A small air cylinder pushes a pad through the wall of a guide block to hold back a queue of parts. We need the piece that sets the cylinder off from the guide. One per feeder, 60 a year.

Datum is the rod's axis. The cylinder is 40 mm long with a 27.5 mm square face. The 6 mm rod stands out 4.5 mm at rest and moves 5 mm further; it must not reach the guide. The pad on its end is 4 mm thick and its length will be made to suit.

Long M3 screws run through the cylinder into the guide, 8 mm to each side and 8 mm above the axis. The guide has 7 mm of thread before they would enter the parts' lane. The push is 56 N, and the screws take it.

Room: a deck lies 14 mm below the axis, and a moving fork passes 15.5 mm to one side.

At full stroke the rod end stands 4.5 + 5 = 9.5 mm from the cylinder, so the spacer must be thicker than that. I choose 14 mm, which keeps the rod 4.5 mm from the guide. It also suits an M3 × 60 screw: 60 − 40 − 14 = 6 mm of thread, two diameters, and short of the lane.

The outline repeats the cylinder's 27.5 mm square, so the cylinder is backed over its whole face. Half of that is 13.75 mm, which clears the deck by 0.25 mm and the fork by 1.75 mm. Corners have a 3 mm radius.

A 7 mm bore leaves 0.5 mm round the rod. Two 3.4 mm holes take the screws. The block carries only the screws' clamping force, so 6061 aluminium is ample. It is milled in two set-ups, which give two flat faces for the cylinder to stand square.

CAD program (FreeCAD, mm):

```python
"""Stop spacer. The rod's axis is z, and y points down, so the screws at y = -8 lie above the axis."""

import FreeCAD as App
import Part
from FreeCAD import Vector

CLEAR = {3: 3.4, 4: 4.5, 5: 5.5, 6: 6.6, 8: 9, 10: 11, 12: 13.5}  # ISO 273, medium
STOP_SIDE = 27.5
STOP_PITCH = 16
STOP_SPACER = 14
SPACER_BORE = 7


def on(z, points):
    return [(x, y, z) for x, y in points]


def bore(shape, d, depth, points):
    return shape.cut([Part.makeCylinder(d / 2, depth, Vector(*p)) for p in points])


def both(size):
    return -size / 2, size / 2


STOP_SCREWS = [(x, -STOP_PITCH / 2) for x in both(STOP_PITCH)]

spacer = Part.makeBox(STOP_SIDE, STOP_SIDE, STOP_SPACER, Vector(-STOP_SIDE / 2, -STOP_SIDE / 2, 0))
upright = [e for e in spacer.Edges if abs(e.CenterOfMass.z - STOP_SPACER / 2) < 1e-6]
spacer = spacer.makeFillet(3, upright)
spacer = bore(spacer, SPACER_BORE, STOP_SPACER, [(0, 0, 0)])
spacer = bore(spacer, CLEAR[3], STOP_SPACER, on(0, STOP_SCREWS))

result = spacer
Part.show(result)
```
